This is the swinging arm that carries 250 A to a contactor's silver face. Datum: the axis of its 3 mm pivot pin.

The pin sits in a steel bracket 5 mm thick, in the middle of a window 10.5 mm wide and 12 mm high, through which the arm's tail passes. At rest the arm stands 17° from square to the bracket; closing lifts it 5.2° further. It must not jam.

On its upper face lie a copper lug and an arc horn, each 3 mm thick and 25 mm wide. Both have holes for an M8 bolt at 60 mm and a 3 mm locating pin at 31 mm. The bolt is 16 mm long under its head, with a 2 mm washer. On the lower face a silver pad, 14 × 23 mm, is brazed at 84 mm. A spring pushes down at 39 mm with up to 120 N; the silver pushes back with 59 N. We need 2,000 a year.

Heat and the bolt's thread set the section, not strength. I use copper, 25 mm wide to match lug and horn and 8 mm thick. That is 1.25 A/mm², and 1.8 A/mm² beside the bolt hole. Bending at the spring is 59 N × 45 mm / 267 mm³ = 10 MPa, which copper softened by brazing still carries.

After the washer, horn and lug, 8 mm of the bolt is left. It fills the M8 thread in the arm and ends flush, so no nut is needed. A 3 mm hole takes the locating pin.

The tail is 10 mm wide. Tilted 22.2°, its 8 mm thickness needs 10.7 mm of the 12 mm window. The shoulders start 5 mm from the pin and still clear the bracket by 0.6 mm at full lift. The cross hole is 3.1 mm, so the pin pulls out by hand.

The arm is cut from plate, drilled, tapped and tinned. It ends 2 mm beyond the silver.

The model, in CadQuery:

```python
"""Moving contact.

The origin is the middle of the tail's end, on the lower face: the pivot pin's
axis lies at x = 4, z = 4, so every x here is 4 mm more than from the pin.
x runs toward the silver, z up toward the lug and horn.
"""

import cadquery as cq

BAR_W = 25
FINGER_T = 8
FINGER_L = 97
FINGER_BOLT = 64
TAIL_W = 10
SHOULDER = 9
TAIL_PIN_X = 4
TAIL_PIN_HOLE = 3.1
KEY_PIN_D = 3
KEY_PIN_X = 35


bar = (
    cq.Workplane("XY", origin=(SHOULDER, 0, 0))
    .box(FINGER_L - SHOULDER, BAR_W, FINGER_T, centered=(False, True, False))
    .edges("|Z")
    .fillet(1)
)
tail = cq.Workplane("XY").box(SHOULDER, TAIL_W, FINGER_T, centered=(False, True, False))
tail_pin = (
    cq.Workplane("XZ", origin=(TAIL_PIN_X, 0, FINGER_T / 2))
    .circle(TAIL_PIN_HOLE / 2)
    .extrude(TAIL_W, both=True)
)

finger = (
    bar.union(tail)
    .faces(">Z")
    .workplane(origin=(FINGER_BOLT, 0, 0))
    .hole(8)
    .faces(">Z")
    .workplane(origin=(KEY_PIN_X, 0, 0))
    .hole(KEY_PIN_D)
    .cut(tail_pin)
)

result = finger
```
